Eight small ribs hold the shape of a drone's two tail panels, so 320 a year. All are alike.

The panel has a constant chord of 320 mm and a symmetric NACA four-digit section, 12.5% thick. Measured from the leading edge on the chord line:
- a 25 mm carbon spar passes at 65 mm
- a servo lead with its small plug passes at 192 mm and needs 12 mm
- a flat web closes the panel, its front face at 217 mm

The skins are 0.5 mm, with 0.15 mm of glue. Foam 3 mm thick lines them from 13 to 207 mm. In the nose, a strip 0.8 mm thick backs the joint and reaches 12 mm aft. The rib is glued to all of these.

Two ribs in each panel also have a 5 mm hinge bracket of the control surface glued to one flat side, from 209 mm to the web and 18 mm high. A stalled servo puts some 50 N along the chord into each bracket. The other two close the panel's ends and are glued flat to printed fittings.

Full tail load is about 115 N a panel, shared with one more rib, so some 25 N each. Keep it light: it is far behind the balance point.

With 25 N to carry, the rib is sized by handling and by its glue edges. A hinge bracket's 50 N adds little: over 8 x 18 mm of glue it makes 0.35 N/mm², and the side is left whole there. I take 3 mm plywood, laser-cut. It glues well to foam, plastic and carbon, and a flat outline cuts quickly at 320 a year.

The edge is stepped to suit what lies on it. It is set back for the foam, with 1.5 mm of play at each end, and set back separately in the nose for the backing strip. The rib so supports the skin through its lining and leaves no hard line on the surface.

The spar hole is 25.2 mm, which leaves 0.1 mm all round for glue, and the lead gets its 12 mm. Between them a long slot follows the chord line and takes out weight. It is as high as the foam allows while keeping a rim of about 7 mm. The rear end is cut square, to butt on the web.

CAD program (build123d, mm):

```python
"""Tail rib."""

import math
from build123d import *

BOND = 0.15
FIT = 0.2  # what the spar's hole has over the spar's diameter
SKIN = 0.5
THIN_PLY = 3
THICK_PLY = 6
RIB_PLATE = 4
LINER, CLOTH, LINER_FROM, LINER_PLAY = 3, 0.3, 0.04, 1.5  # thicknesses; the share of the chord at which they begin; room in a rib's notch
LINING = LINER + BOND + CLOTH
STRIP, NOSE_LAP = 0.8, 12  # rigid strips back the seams of wing, tail and booms; their reach behind a leading edge
CARBON_TUBES = {"main": (50, 46), "main joiner": (46, 41), "rear": (25, 23), "rear joiner": (23, 20), "outer sleeve": (38, 35), "outer spar": (35, 30), "tip spar": (30, 28), "boom": (50, 48), "tail": (48, 46)}
GROUND_TUBES = ("main joiner", "rear joiner", "outer spar", "tip spar", "tail")
GROUND = 0.2
MAIN_TUBE, MAIN_JOINER, REAR_TUBE, REAR_JOINER, OUTER_SLEEVE, OUTER_SPAR, TIP_SPAR, BOOM_TUBE, TAIL_TUBE = (
    (d - less, (d - less - inner) / 2) for name, (d, inner) in CARBON_TUBES.items() for less in [GROUND * (name in GROUND_TUBES)])  # outside diameter and wall
TAIL_SPAR = REAR_TUBE
ROOT_X = 286
JOINT_X = 1290
TIP_X = 2900
ROOT_LEAD, TRAIL_Y, SWEEP, INCIDENCE, DROOP, WING_Z = -105, 530, 6.7, 1.6, 0.8, 623
WING_FOIL, TAIL_FOIL, TRAIL_EDGE = (0.13, 0.03), (0.125, 0), 0.6  # thickness and camber; half the trailing edge
JOINT_GAP = 0.6
TIP_SPIGOT = 14
OUTER_SPAR_AT = (215, 10)
SPAR_SWEEP = 3.4
SLEEVE_RIB_X = 1036
COLLAR_X = 1080
SERVO_RIB_X = 2385
POWER_PLUG_AT = (45, 11)
BOOM_RIB = 20
DROP_WAY = (977, 20, 22, 44)
JUNCTION_COVER_AT = (830, POWER_PLUG_AT[0])
FLAP_CHORD = 85
FLAP_R = 12
HINGE_Z = 8
WEB_AHEAD = 15
LUG_PLATE = 5
LINK = 110
BALL_Z = 19
BALL_WIDE = 6
SERVO_CASE = (40.4, 20)
SERVO_SHIFT = -10.1
SERVO_HOLES = (49.5, 10)
HORN_Z = BALL_Z - BALL_WIDE / 2 - LUG_PLATE / 2  # along the servo's shaft
SERVO_WINDOW = (84, 76)
COVER_SCREWS = (98, 56)
COVER_SHIFT = 8
BOOM_X = 1012
BOOM_Z = 562
TAIL_CHORD = 320
TAIL_Z = 982
TAIL_FLAT = 170
ELBOW_STUB = 45
SOCKET_STUB = 60
TAIL_SPAR_Y = 65
TAIL_WAY_Y = 192
TAIL_RIB_S = 260
HINGE_Y, TAIL_HINGE_Y = TRAIL_Y - FLAP_CHORD, TAIL_CHORD - FLAP_CHORD
TAIL_PANEL = math.hypot(TAIL_Z - BOOM_Z, BOOM_X - TAIL_FLAT) - ELBOW_STUB - SOCKET_STUB - 2 * BOND
SERVO_X = SERVO_RIB_X + THICK_PLY / 2
ROOT_RIB_X = ROOT_X + JOINT_GAP + RIB_PLATE / 2
WING = Pos(0, 0, WING_Z) * Rot(-INCIDENCE, 0, 0)
OUTER = WING * Pos(JOINT_X, 0, 0) * Rot(0, DROOP, 0) * Pos(-JOINT_X, 0, 0)


def curve(points):
    return Edge.make_spline([Vector(point) for point in points], parameters=list(range(len(points))))


def closed(points):
    """A curve through the points, closed by a straight line."""
    return Wire([curve(points), Edge.make_line(points[-1], points[0])])


def lead_y(x):
    return ROOT_LEAD + (x - ROOT_X) * math.tan(math.radians(SWEEP))


def foil_height(chord, foil, side, u, edge=TRAIL_EDGE):
    """NACA four-digit thickness on a parabolic camber line, at the share u of the chord."""
    half = 5 * foil[0] * (0.2969 * u ** 0.5 - 0.126 * u - 0.3516 * u ** 2 + 0.2843 * u ** 3 - 0.1036 * u ** 4)
    return chord * (4 * foil[1] * u * (1 - u) + side * half) + side * edge * u


def foil_side(lead, chord, foil, side, inset=0, end=None, grow=1, edge=TRAIL_EDGE):
    """y and z of one surface of an aerofoil from its nose to the trailing edge, or to y = end."""
    last = 1 if end is None else (end - lead) / chord
    points = [(lead + inset, 0)]
    for k in range(1, 19):
        u = last * (1 - math.cos(k * math.pi / 36))
        high, ahead, behind = (foil_height(chord, foil, side, v, edge / grow) * grow for v in (u, u * 0.999, u * 1.001))
        turn = math.atan2(behind - ahead, chord * u * 0.002)
        points.append((lead + u * chord + side * inset * math.sin(turn), high - side * inset * math.cos(turn)))
    return points


def foil_loop(lead, chord, foil, inset=0, end=None):
    return foil_side(lead, chord, foil, -1, inset, end)[:0:-1] + foil_side(lead, chord, foil, 1, inset, end)


def foil_face(place, lead, chord, foil, inset=0, end=None):
    return Face(closed([(place * Pos(y, z)).position for y, z in foil_loop(lead, chord, foil, inset, end)]))


def grid(wide, long):
    return [(i * wide / 2, j * long / 2) for i in (1, -1) for j in (1, -1)]


M3_HOLE = 3.4


def plate(outline, thick):
    """A flat piece, with its middle plane at z = 0."""
    with BuildPart() as piece:
        extrude(outline, amount=thick / 2, both=True)
    return piece.part


def holes(points, d):
    with BuildSketch() as cut:
        with Locations(*points):
            Circle(d / 2)
    return cut.sketch


def slots(points, wide, high, turn=0):
    with BuildSketch() as cut:
        with Locations(*points):
            Rectangle(wide, high, turn)
    return cut.sketch


TAIL_HALF = TAIL_PANEL / 2
OUTER_SPAR_LINE = OUTER * Pos(JOINT_X, *OUTER_SPAR_AT) * Rot(0, 0, SPAR_SWEEP)  # its x runs along the spar
COLLAR = OUTER_SPAR_LINE * Pos(COLLAR_X - JOINT_X, 0, 0)
LOCK_SEAT = (WING.inverse() * COLLAR).position
SERVO_AT = (HINGE_Y - LINK, HINGE_Z)
HORN_X = SERVO_X + HORN_Z
SERVO_COVER_AT = (HORN_X, SERVO_AT[0] + COVER_SHIFT)
END_RIB_X, JOINT_RIB_X = JOINT_X - JOINT_GAP - RIB_PLATE / 2, JOINT_X + JOINT_GAP + THICK_PLY / 2
INNER_BACK, HINGE_BACK = 36, FLAP_CHORD + WEB_AHEAD + THIN_PLY + 10  # a liner ends this far ahead of the trailing edge
LINERS = {"root": (ROOT_RIB_X + RIB_PLATE, BOOM_X - BOOM_RIB / 2 - RIB_PLATE / 2, TRAIL_Y - INNER_BACK),
          "sleeve": (SLEEVE_RIB_X + RIB_PLATE, END_RIB_X - RIB_PLATE, TRAIL_Y - INNER_BACK),
          "outer": (JOINT_RIB_X + THICK_PLY, TIP_X - TIP_SPIGOT - 2, TRAIL_Y - HINGE_BACK),
          "tail": (-TAIL_HALF, TAIL_HALF, TAIL_CHORD - HINGE_BACK)}
TAIL_SERVO_AT = (TAIL_HINGE_Y - LINK, 0)
TAIL_COVER_AT = (0, TAIL_SERVO_AT[0] + COVER_SHIFT)
NUT_ROOM = 16


def cover_room(x, y, way):
    """What a liner leaves free for a cover's window and its four nuts, open to its front (way -1) or rear edge: x, y, width and length of each patch."""
    return [(x, y + way * SERVO_WINDOW[1] / 2, SERVO_WINDOW[0], 2 * SERVO_WINDOW[1]), *((x + u, y + v, NUT_ROOM, NUT_ROOM) for u, v in grid(*COVER_SCREWS))]


LINER_WINDOWS = {"root": [*cover_room(*JUNCTION_COVER_AT, -1), (*DROP_WAY[:2], 4 * NUT_ROOM, DROP_WAY[3] + NUT_ROOM)], "sleeve": [(LOCK_SEAT.X, LOCK_SEAT.Y, NUT_ROOM, NUT_ROOM)],
                 "outer": cover_room(*SERVO_COVER_AT, 1), "tail": cover_room(*TAIL_COVER_AT, 1)}  # of the lower liners


def foil_at(panel, x):
    """Leading edge, chord and section of a panel at x."""
    return (0, TAIL_CHORD, TAIL_FOIL) if panel == "tail" else (lead_y(x), TRAIL_Y - lead_y(x), WING_FOIL)


def chord_share(panel, x, y):
    lead, chord, _ = foil_at(panel, x)
    return max((y - lead) / chord, LINER_FROM / 2)


def under_skin(panel, side, x, first, last, deep, count=20):
    """Points in y and z that lie so deep inside the upper or lower surface at x, between two shares of the chord."""
    (lead, chord, foil), points = foil_at(panel, x), []
    for k in range(count + 1):
        u = (first ** 0.5 + (last ** 0.5 - first ** 0.5) * k / count) ** 2
        high, ahead, behind = (foil_height(chord, foil, side, v) for v in (u, u * 0.999, u * 1.001))
        turn = math.atan2(behind - ahead, chord * u * 0.002)
        points.append((lead + u * chord + side * deep * math.sin(turn), high - side * deep * math.cos(turn)))
    return points


def liner_section(panel, side, x, first, last, top, bottom):
    outer, inner = (under_skin(panel, side, x, first, last, deep) for deep in (top, bottom))
    with BuildSketch() as section_:
        with BuildLine():
            add([curve(outer), curve(inner)])
            Line(outer[0], inner[0])
            Line(outer[-1], inner[-1])
        make_face()
    return section_.sketch


def liner_cuts(panel, side):
    """What is cut out of a liner, square to its face: from x to x, and from y to y. The first cut is its rear edge."""
    x0, x1, back = LINERS[panel]
    windows = [((x - wide / 2, x + wide / 2), (y - long / 2, y + long / 2)) for x, y, wide, long in LINER_WINDOWS[panel]]
    return [((x0 - 1, x1 + 1), (back, back + INNER_BACK + (panel == "outer") * FLAP_R)), *windows * (side < 0)]


def rib_face(panel, x, end, inset=SKIN + BOND, stripped=True, lined=False):
    """A panel's section at x. The nose is set back for its strip, and both edges for the liners, but not at a window of the lower one."""
    lead, chord, foil = foil_at(panel, x)
    with BuildSketch() as rib:
        add(foil_face(Location(), lead, chord, foil, inset, end))
        if stripped:
            nose = slots([(lead, 0)], 2 * (NOSE_LAP + LINER_PLAY), 100)
            add(nose, mode=Mode.SUBTRACT)
            add(nose & foil_face(Location(), lead, chord, foil, inset + STRIP + BOND, end))
        for side in (1, -1) * lined:
            back, thick = LINERS[panel][2], LINER if panel == "tail" else LINING
            windows = [y for (inner, outer), ys in liner_cuts(panel, side)[1:2] if inner < x < outer for y in ys]
            ys = [lead + LINER_FROM * chord, *windows, back]
            for front, rear in zip(ys[::2], ys[1::2]):
                add(liner_section(panel, side, x, chord_share(panel, x, front - LINER_PLAY), chord_share(panel, x, rear + LINER_PLAY), -SKIN, inset + thick), mode=Mode.SUBTRACT)
    return rib.sketch


def lightening(lead, chord, foil, spans, rim=7, lined=0):
    """Slots along the camber line between the given y, as high as the rib's rim and the liners allow."""
    with BuildSketch() as cut:
        for front, back in spans:
            ends = [[foil_height(chord, foil, side, (y - lead) / chord) - lined * side for side in (1, -1)] for y in (front + 8, back - 8)]
            radius = min(top - bottom for top, bottom in ends) / 2 - rim - SKIN
            a, b = ((y, (top + bottom) / 2) for y, (top, bottom) in zip((front + radius, back - radius), ends))
            SlotCenterPoint(((a[0] + b[0]) / 2, (a[1] + b[1]) / 2), b, 2 * radius)
    return cut.sketch


def servo_holes():
    return [(SERVO_SHIFT + x, y) for x, y in grid(*SERVO_HOLES)]


def servo_cutout(y, z, way=1, hole=M3_HOLE):
    """Window and screw holes for a standard servo with its shaft at y and z, its long end aft (way 1) or forward."""
    with BuildSketch() as cut:
        add(slots([(y - way * SERVO_SHIFT, z)], SERVO_CASE[0] + 0.5, SERVO_CASE[1] + 0.5))
        add(holes([(y - way * u, z + v) for u, v in servo_holes()], hole))
    return cut.sketch


TAIL_WEB_Y = TAIL_HINGE_Y - WEB_AHEAD - THIN_PLY / 2
TAIL_SERVO_RIB_S = -HORN_Z - THICK_PLY / 2
thick = THIN_PLY
for_servo = False

end = TAIL_WEB_Y - THIN_PLY / 2
with BuildSketch() as rib:
    add(rib_face("tail", TAIL_SERVO_RIB_S if for_servo else TAIL_RIB_S, end + 3, lined=True))
    add(slots([(end + 10, 0)], 20, 100), mode=Mode.SUBTRACT)
    add(holes([(TAIL_SPAR_Y, 0)], TAIL_SPAR[0] + FIT), mode=Mode.SUBTRACT)
    add(holes([(TAIL_WAY_Y, 0)], 12), mode=Mode.SUBTRACT)
    add(servo_cutout(*TAIL_SERVO_AT) if for_servo else lightening(0, TAIL_CHORD, TAIL_FOIL, [(88, TAIL_WAY_Y - 16)], lined=LINER), mode=Mode.SUBTRACT)

result = plate(rib.sketch, thick)
```
